The hood over our machine's batteries is a sheet-metal shell, about 13 kg, that comes off forward. I need the strip along each lower edge by which it is held to the side panels.

Lengths run forward from the hood's rear end, heights from the floor. The hood's edge is level at 648 mm up to length 255, then curves down through 580 at 715 and 450 at 1,035 to 410 at its front end, 1,109. The side panel's flat outer face lies 284 mm from the machine's middle, just under that edge. It has M6 nuts at (65, 633), (365, 629), (715, 567) and (1,035, 437).

It gets rain, rough ground and careless handling. Both sides together make 300 a year.

The panel's face is flat, so the lip can be flat too. All of the curve is then in its outline, which a laser cuts from 2 mm DC01 sheet without any forming.

The top edge follows the hood's edge over the full 1,109 mm and is welded to it. The lip hangs outside the panel and covers the joint, so water runs off over it.

It is 26 mm high at the rear. Toward the front the height, measured upright, grows to about 31 mm. The edge slopes there, and without this the strip would get narrower as it descends.

Four 6.6 mm holes meet the M6 nuts. They lie 12 to 15 mm below the top edge, with metal on both sides. A flat strip can be turned over, so one piece serves left and right. It is painted with the hood.

The model, in FreeCAD:

```python
"""Hood lip. X runs forward, and the hood's rear end lies at x = -1335; z is the height above the floor, and y = 0 the middle of the sheet."""

import math

import FreeCAD as App
import Part
from FreeCAD import Vector

BODY_Y = 282
SKIN, HOOD_Z, HOOD_R, HOOD_FLAT, HOOD_REAR, HOOD_FRONT, HOOD_Y = 2, 718, 1648, -1080, -1335, -226, 234  # inner faces
SHOULDER_DROP = 70
LIP_HIGH = 26
HOOD_SCREWS_X = (-1270, -970, -620, -300)
CLEAR = {3: 3.4, 4: 4.5, 5: 5.5, 6: 6.6, 8: 9, 10: 11, 12: 13.5, 20: 22}


def cos(a):
    return math.cos(math.radians(a))


def heading(a, b):
    return math.degrees(math.atan2(b[1] - a[1], b[0] - a[0]))


def hood_drop(x):
    return HOOD_R - math.sqrt(HOOD_R**2 - max(x - HOOD_FLAT, 0) ** 2)


X, Y = Vector(1, 0, 0), Vector(0, 1, 0)
SHOULDER_SLOPE = heading((0, 0), (BODY_Y + SKIN - HOOD_Y, SHOULDER_DROP))
SHOULDER_SAG = hood_drop(HOOD_FRONT) * cos(SHOULDER_SLOPE)
SHOULDER_R = round(((HOOD_FRONT - HOOD_FLAT) ** 2 + SHOULDER_SAG**2) / (2 * SHOULDER_SAG))
HOOD_SCREWS = [(x, HOOD_Z - SHOULDER_DROP - hood_drop(x) - 15) for x in HOOD_SCREWS_X]


def holes(d, points, span=(-400, 400)):
    """Holes along the y axis; points give the other two coordinates, in the order x, z."""
    return [Part.makeCylinder(d / 2, span[1] - span[0], Vector(x, span[0], z), Y) for x, z in points]


def side_plate(sketch, t):
    """Stands the sketch in the XZ plane, centred on y = 0."""
    face = sketch.rotated(Vector(0, 0, 0), X, 90)
    return face.extrude(Y * (t / 2)).fuse(face.extrude(Y * (-t / 2))).removeSplitter()


def shoulder_sag(x):
    return SHOULDER_R - math.sqrt(SHOULDER_R**2 - max(x - HOOD_FLAT, 0) ** 2)


def lip_top(x):
    return HOOD_Z - SHOULDER_DROP - shoulder_sag(x) / cos(SHOULDER_SLOPE)


def line(a, b):
    return Part.LineSegment(Vector(*a, 0), Vector(*b, 0)).toShape()


def spline(points):
    curve = Part.BSplineCurve()
    curve.interpolate([Vector(*p, 0) for p in points])
    return curve.toShape()


def hood_band(low, high, front=HOOD_FRONT + 5):
    """A strip from the hood's rear to its front, between two curves of x."""
    steps = [HOOD_FLAT + (front - HOOD_FLAT) * k / 8 for k in range(9)]
    return Part.Face(Part.Wire([
        line((HOOD_REAR, low(HOOD_FLAT)), (HOOD_FLAT, low(HOOD_FLAT))),
        spline([(x, low(x)) for x in steps]),
        line((front, low(front)), (front, high(front))),
        spline([(x, high(x)) for x in reversed(steps)]),
        line((HOOD_FLAT, high(HOOD_FLAT)), (HOOD_REAR, high(HOOD_FLAT))),
        line((HOOD_REAR, high(HOOD_FLAT)), (HOOD_REAR, low(HOOD_FLAT))),
    ]))


lip = side_plate(hood_band(lambda x: lip_top(x) - LIP_HIGH - hood_drop(x) / 50, lip_top, HOOD_FRONT), SKIN)
lip = lip.cut(holes(CLEAR[6], HOOD_SCREWS))

result = lip
Part.show(result)
```
